A drone's fin hangs below its tail, and its lower end is the third point on which the aircraft stands. This part closes that end and meets the ground through a rubber pad.

Measured from the trailing edge at the fin's lower end, in mm:
- Fin: chord 122, inside thickness 9% of the chord, skins 1.1 thick.
- Carbon tube: 10 across, 78 ahead, sticks out by 8.
- Rudder's hinge rod: 3 across, 58 ahead, sticks out by 6. The rudder swings behind the fin's spar, whose front face is 67.8 ahead.
- The fin leans by 8 degrees: the ground is 47 below its trailing corner and 30 below its leading one.
- Pad: 56 x 5, 2 thick.
- Load: 50 N sideways at the ground, from drift at touchdown.
- Gravel, wet grass, -20 to 45 °C; 120 a year.

The shape blends an aerofoil into a foot that is level although the fin leans, and it must hold two rods. Sintered nylon makes that in one piece and survives gravel; it is painted to match.

The body is solid. It is only about 13 mm thick at the fin and thinner below, so hollowing would save little and weaken the part that gets dragged. Its leading edge sweeps back as it goes down. The underside is cut flat and level 2 mm above the ground, where the pad is bonded.

A spigot, 8 mm deep, fits inside the skins and stops ahead of the spar. The tube enters a 10.3 mm bore, 9 mm deep, and carries the 50 N up into the fin. It is nearly as thick as the spigot, so the spigot is parted there to avoid slivers. The hinge rod ends in a 3.1 mm bore.

The model, in CadQuery:

```python
"""Fin skid.

The origin is the trailing edge at the fin's upper end; the lower end is at y = 208.
x runs aft along the chord, y down the fin, z to the right.
"""

import math
import cadquery as cq

SKIN = 1.1  # wing, tail and boom skins, as formed
BOND = 0.15
THIN_PLY = 3
FIN_FOIL = (0.045, 0.3, 0.45)  # height, crest, straight; both sides alike
FIN_TIP_ROWS = [(0, 0, 122, 0), (10, 7, 115, 0), (20, 18, 104, 0), (30, 35, 87, 0), (38, 56, 66, 0), (43, 78, 44, 0), (47, 100, 22, 0)]
FIN_Z, FIN_SWEEP, FIN_SPAN = 253, 8, 208
RUDDER_CHORD = 58
PAD_T = 2
HINGE_D = 3
NOSE_GAP = 1.5
FIN_TUBE_X = -78
FIN_TUBE_D = 10
FIN_SPIGOT = 8


def sin(degrees):
    return math.sin(math.radians(degrees))


def cos(degrees):
    return math.cos(math.radians(degrees))


def smooth_rows(rows):
    """The rows, with one more on a smooth curve midway between each two."""
    steps = [math.hypot(b[0] - a[0], b[1] - a[1]) for a, b in zip(rows, rows[1:])]
    rates = [[(v - u) / h for u, v in zip(a, b)] for a, b, h in zip(rows, rows[1:], steps)]
    inner = [[math.copysign(min(abs((p * k + q * h) / (h + k)), 3 * abs(p), 3 * abs(q)), p) if p * q > 0 else 0 for p, q in zip(a, b)]
             for a, b, h, k in zip(rates, rates[1:], steps, steps[1:])]
    slopes = [rates[0], *inner, rates[-1]]
    smooth = []
    for a, b, h, p, q in zip(rows, rows[1:], steps, slopes, slopes[1:]):
        smooth += [a, [(u + v) / 2 + h * (r - s) / 8 for u, v, r, s in zip(a, b, p, q)]]
    return smooth + [rows[-1]]


def flank(side, chord, out):
    """One side of an aerofoil, grown by out: points (x, z) from the nose to the straight flank, and that flank's angle."""
    height, crest, straight = side
    bow = 1 / ((straight - crest) * (2 - straight - crest))
    nose = [(crest * (1 - cos(a)), height * sin(a), -height * cos(a), crest * sin(a)) for a in (0, 5, 11, 19, 29, 41, 56, 72, 90)]
    back = [(crest + d, height * (1 - bow * d * d), 2 * height * bow * d, 1) for d in ((straight - crest) * f for f in (0.25, 0.5, 0.75, 1))]
    points = [(chord * x + out * nx / math.hypot(nx, nz), chord * z + out * nz / math.hypot(nx, nz)) for x, z, nx, nz in nose + back]
    return points, math.degrees(math.atan(back[-1][2]))


def curved_flank(side, way, lead, chord, out, y):
    points, angle = flank(side, chord, out)
    places = [cq.Vector(lead + x, y, way * z) for x, z in points]
    unit = flank(side, 1, 0)[0]
    steps = [0]
    for a, b in zip(unit, unit[1:]):
        steps.append(steps[-1] + math.dist(a, b) ** 0.75)
    speeds = [(places[k + 1] - places[k]).Length / (steps[k + 1] - steps[k]) for k in (0, len(steps) - 2)]
    ways = [cq.Vector(0, 0, way) * speeds[0], cq.Vector(cos(angle), 0, -way * sin(angle)) * speeds[1]]
    return cq.Edge.makeSpline(places, tangents=ways, parameters=steps, scale=False), places[-1], angle


def aerofoil(side, lead, chord, out, y):
    """A closed section across y. Grown, it has a round trailing edge; shrunk, it ends square where it is 1 thick."""
    (upper, a, angle), (lower, b, _) = (curved_flank(side, way, lead, chord, out, y) for way in (1, -1))
    tail = cq.Vector(lead + chord, y, 0)
    if out > 0:
        c, d = (tail + cq.Vector(sin(angle), 0, way * cos(angle)) * out for way in (1, -1))
        end = cq.Edge.makeThreePointArc(c, tail + cq.Vector(out, 0, 0), d)
    else:
        short = (0.5 - out / cos(angle)) * cos(angle) / sin(angle)
        c, d = (tail + cq.Vector(-short, 0, way * 0.5) for way in (1, -1))
        end = cq.Edge.makeLine(c, d)
    return cq.Wire.assembleEdges([upper, cq.Edge.makeLine(a, c), end, cq.Edge.makeLine(d, b), lower])


TIP_CHORD = FIN_TIP_ROWS[0][2]

tip = cq.Solid.makeLoft([aerofoil(FIN_FOIL, lead - TIP_CHORD, chord, SKIN, FIN_SPAN + BOND + y)
                         for y, lead, chord, _ in smooth_rows(FIN_TIP_ROWS)])

# Parallel, so that it slides into the panel's narrow end
past = 0.6
rudder_nose = RUDDER_CHORD * sin(flank(FIN_FOIL, 1, 0)[1]) + SKIN
aft = -rudder_nose - NOSE_GAP - THIN_PLY - RUDDER_CHORD - BOND
spigot = cq.Workplane(obj=cq.Solid.extrudeLinear(
    aerofoil(FIN_FOIL, -TIP_CHORD, TIP_CHORD, -BOND, FIN_SPAN + past), [], cq.Vector(0, -FIN_SPIGOT - past, 0)
)).intersect(cq.Workplane().box(200, 100, 100).translate((aft - 100, FIN_SPAN, 0)))

# The skid ends level with the top of the pad, across the swept fin
pad = (
    cq.Workplane(cq.Plane(
        origin=(0, (FIN_Z - PAD_T) / cos(FIN_SWEEP), 0),
        xDir=(cos(FIN_SWEEP), sin(FIN_SWEEP), 0),
        normal=(-sin(FIN_SWEEP), cos(FIN_SWEEP), 0),
    ))
    .rect(600, 100)
    .extrude(50)
)

# The seats of the fin's tube and hinge rod
tube_bore = (
    cq.Workplane("XZ", origin=(FIN_TUBE_X, FIN_SPAN + FIN_SPIGOT + 1, 0))
    .circle(FIN_TUBE_D / 2 + BOND)
    .extrude(2 * (FIN_SPIGOT + 1))
)
hinge_bore = (
    cq.Workplane("XZ", origin=(-RUDDER_CHORD, FIN_SPAN + 6.5, 0))
    .circle((HINGE_D + 0.1) / 2)
    .extrude(FIN_SPAN + 13)
)

# The fin's tube is nearly as thick as the spigots, and parts them
tube_gap = (
    cq.Workplane()
    .box(0.7 * FIN_TUBE_D, 20 + BOND, 100)
    .translate((FIN_TUBE_X, FIN_SPAN + BOND - (20 + BOND) / 2, 0))
)

result = (
    cq.Workplane(obj=tip)
    .union(spigot)
    .cut(pad)
    .cut(tube_bore)
    .cut(hinge_bore)
    .cut(tube_gap)
)
```
